A 4 mm rubber seal hangs from the side wall of a sweeper's roller tunnel. This part clamps the seal's upper edge to the wall.

Datum: the middle of the screw row.
- Four M5 button-head screws, with heads 2.75 mm high, at ±70 and ±130 mm.
- The seal is 336 mm long and reaches 10 mm above the row, except at a notch in its middle that goes down to the row, 80 mm wide at the top and 44 mm at its floor. The wall behind it ends 12 mm below the row.
- The roller's arm moves past 6 mm outside the seal's outer face.
- Fully lowered, the roller's round bearing housing, 29 mm in radius, comes down within 3 mm of the wall. Its centre is then 33 mm above the row and 7 mm from the middle.

The seal is dragged over wet grit and is replaced when worn, so the part must come off and go back on. Make 400 a year.

Four screws alone would let the rubber curl between them, so a steel strip as long as the seal, 336 mm, spreads their grip. It is 20 mm wide, 10 mm either side of the row, which keeps its lower edge on the part of the rubber that the wall backs.

Thickness is limited by the passing arm. With 2 mm of strip and 2.75 mm of screw head, 1.25 mm of the 6 mm is left; a 4 mm strip would touch.

The lowered housing comes to within 4 mm of the screw row, so a straight upper edge would be struck. A notch like the seal's, 10 mm deep, 80 mm wide at the top and 44 mm at its floor, lets it in. It is symmetrical, so the strip fits either side of the machine.

The strip is laser-cut from S235 with 5.5 mm holes and zinc plated. Paint would chip under the screws each time the seal is changed.

The model, in CadQuery:

```python
"""Seal strip."""

import cadquery as cq

SIDE_SEAL_L = 336
SIDE_SEAL_HOLES = (-130, -70, 70, 130)
BEARING_NOTCH = [(40, 10), (22, 0), (-22, 0), (-40, 10)]  # the lowered roller's bearing housing dips in here
t = 2

notch = cq.Workplane("XY").polyline(BEARING_NOTCH).close().extrude(t)

plate = (
    cq.Workplane("XY")
    .box(SIDE_SEAL_L, 20, t, centered=(True, True, False))
    .edges("|Z")
    .fillet(4)
    .cut(notch)
)
plate = plate.edges("|Z").edges(cq.selectors.BoxSelector((-41, 9, 0), (41, 11, t))).fillet(3)
plate = plate.edges("|Z").edges(cq.selectors.BoxSelector((-23, -1, 0), (23, 1, t))).fillet(10)

result = (
    plate.faces(">Z")
    .workplane(origin=(0, 0, 0))
    .pushPoints([(x, 0) for x in SIDE_SEAL_HOLES])
    .hole(5.5)
)
```
